A field stand holds a small aircraft by its belly at two places. This part is the front support. It joins the tops of two legs and must not mark the painted fuselage.

Heights are above the leg pivots; the datum plane is the legs' common plane.

- Legs: 15 mm square tubes, 200 mm apart between centres, ending at 337 mm.
- Fuselage: about 127 mm wide at 410 mm, 107 mm wide at 370 mm, lowest point 343 mm. It is lifted straight out.
- Chin fairing: 52 mm wide, hangs below the belly to 328 mm and must not touch.
- Launch peg: 5 mm thick, leaves the chin at about 329 mm, 14 mm aft of the datum plane, and slopes down and aft to 318 mm.
- Load: 30 N, steady.
- Wet grass, sun, rough handling.
- 300 a year.

A 30 N load on a painted skin calls for something soft and broad, so the whole support is one block of foam, 222 x 101 x 30 mm. Routing from plank suits it: the outline is cut flat, and the leg pockets are cut from below.

The hollow is cut straight through to the fuselage's outline at the aft face, since the body swells toward the rear. The fuselage touches there and stands about 5 to 7 mm off at the front face, so the load starts on the aft edge and spreads only as the foam gives. The foam must be firm enough to sink less than 3 mm under the 30 N, or the chin fairing comes down on it. The hollow's top is open, so the aircraft lifts straight out.

Below it a round relief of 29 mm radius leaves 3 mm on each side of the chin fairing, and about 16 mm of foam underneath. A 12 mm wide recess in the aft half gives the launch peg room. It stops 8 mm above the bottom.

The leg pockets are 15.2 mm square and 28 mm deep. Their corners have a 3.1 mm radius, so the tubes' sharper corners press into the foam and grip before the glue sets. The wall outside each pocket is only 3.4 mm, and is the first place to wear.

The model, in CadQuery:

```python
"""Front cradle. Lying flat: x across the stand, y up."""

import math
import cadquery as cq

LEFT, RIGHT = SIDES = -1, 1
PITCH, THRUST_HEIGHT = 3, 594  # attitude on the stand; height of the thrust line at the nose
HULL = [
    (0, 0, 6, 6, 6, 2, 2),
    (6, 18, -15, 24, 5, 2, 2),
    (24, 35, -40, 37, 3, 2.1, 2.1),
    (55, 50, -67, 49, 2, 2.2, 2.2),
    (105, 62, -84, 62, 3, 2.4, 2.6),
    (160, 67, -86, 70, 6, 2.5, 2.9),
    (240, 68, -86, 75, 10, 2.7, 3),
    (340, 68, -86, 72, 10, 3, 3),
    (420, 66, -86, 68, 8, 3, 3),
    (475, 63, -84, 65, 6, 2.9, 2.8),
    (526, 57, -72, 60, 4, 2.7, 2.6),
    (590, 49, -51, 54, 3, 2.4, 2.3),
    (680, 43, -41, 48, 3, 2.2, 2.1),
    (800, 40, -38, 43, 2, 2.1, 2),
    (920, 38, -36, 40, 2, 2, 2),
    (1020, 33, -32, 35, 1, 2, 2),
    (1065, 29, -29, 29, 0, 2, 2),
    (1100, 23, -23, 23, 0, 2, 2),
]
HULL_END = HULL[-1][0]
DRAFT = math.tan(math.radians(2))  # the shells part on the centre plane
FRONT = dict(pivot=(139, 159), lean=4.5, cradle=(309, 410))
TUBE = 15
STAND_Y = 100
CRADLE_W, CRADLE_T, SOCKET, SOCKET_W, SOCKET_R = 222, 30, 28, TUBE + 0.2, 3.1


def polar(r, degrees):
    return r * math.cos(math.radians(degrees)), r * math.sin(math.radians(degrees))


def spot(frame, *point):
    return (frame * cq.Location(point)).toTuple()[0]


def hull_row(x):
    """The fuselage row at x, on curves that pass through HULL without overshoot and round off at the nose."""
    knots, u = [math.sqrt(r[0]) for r in HULL], math.sqrt(min(max(x, 0), HULL_END))
    k = min(sum(u >= v for v in knots), len(knots) - 1) - 1
    h = knots[k + 1] - knots[k]
    t = (u - knots[k]) / h

    def slope(j, i):
        p, q = ((HULL[m + 1][i] - HULL[m][i]) / (knots[m + 1] - knots[m]) for m in (max(j - 1, 0), min(j, len(HULL) - 2)))
        return 2 * p * q / (p + q) if p * q > 0 else 0

    return [(1 + 2 * t) * (1 - t) ** 2 * HULL[k][i] + t * (1 - t) ** 2 * h * slope(k, i)
            + t * t * (3 - 2 * t) * HULL[k + 1][i] + t * t * (t - 1) * h * slope(k + 1, i) for i in range(1, 7)]


def hull_z(x, y, way=1):
    """Height of the back (way 1) or of the belly (way -1) at a point of the plan."""
    half, bottom, top, mid, above, below = hull_row(x)
    high, n = (top - mid, above) if way > 0 else (mid - bottom, below)
    return mid + way * (high - DRAFT * abs(y)) * max(1 - (abs(y) / half) ** n, 0) ** (1 / n)


def hull_y(x, z):
    """Half width of the fuselage at a point of the side view."""
    row = hull_row(x)
    low, high, way = 0, row[0], 1 if z > row[3] else -1
    for _ in range(24):
        y = (low + high) / 2
        low, high = (y, high) if way * (hull_z(x, y, way) - z) > 0 else (low, y)
    return low


def leg_frame(end):
    return cq.Location((end["pivot"][0], 0, end["pivot"][1]), (0, 1, 0), -end["lean"])


def cradle_seat(end):
    """Right half of the hollow that takes the fuselage, as (y, height over the pivot), from the top down."""
    to_hull = cq.Location((0, 0, THRUST_HEIGHT), (0, 1, 0), PITCH).inverse * leg_frame(end)
    top, points = end["cradle"][1] + 2, []
    for angle in range(0, -91, -15):
        low, high = 0, 120
        for _ in range(14):
            r = (low + high) / 2
            y, z = polar(r, angle)
            inside = any(p[1] < hull_y(p[0], p[2]) - 1e-4 for p in (spot(to_hull, way * CRADLE_T / 2, y, top + z) for way in (1, -1)))
            low, high = (r, high) if inside else (low, r)
        points.append((y, top + z))
    return points


(bottom, top), half = FRONT["cradle"], cradle_seat(FRONT)

hollow = (
    cq.Workplane("XY")
    .spline(half + [(-y, z) for y, z in half[-2::-1]])
    .close()
    .extrude(CRADLE_T / 2, both=True)
)

# room for the chin fairing
chin = (
    cq.Workplane("XY")
    .center(0, half[-1][1] + 11)
    .circle(29)
    .extrude(CRADLE_T / 2, both=True)
)

# room for the launch hook in the front cradle's aft half
hook_recess = (
    cq.Workplane("XY", origin=(0, bottom + 18, 0))
    .rect(12, 20)
    .extrude(CRADLE_T)
    .edges("|Z")
    .fillet(5.5)
)

sockets = (
    cq.Workplane("XZ", origin=(0, bottom, 0))
    .pushPoints([(side * STAND_Y, 0) for side in SIDES])
    .rect(SOCKET_W, SOCKET_W)
    .extrude(-SOCKET)
    .edges("|Y")
    .fillet(SOCKET_R)
)

cradle = (
    cq.Workplane("XY", origin=(0, (bottom + top) / 2, 0))
    .box(CRADLE_W, top - bottom, CRADLE_T)
    .edges("|Z")
    .fillet(2)
    .cut(hollow)
    .cut(chin)
    .cut(hook_recess)
    .cut(sockets)
)

result = cradle
```
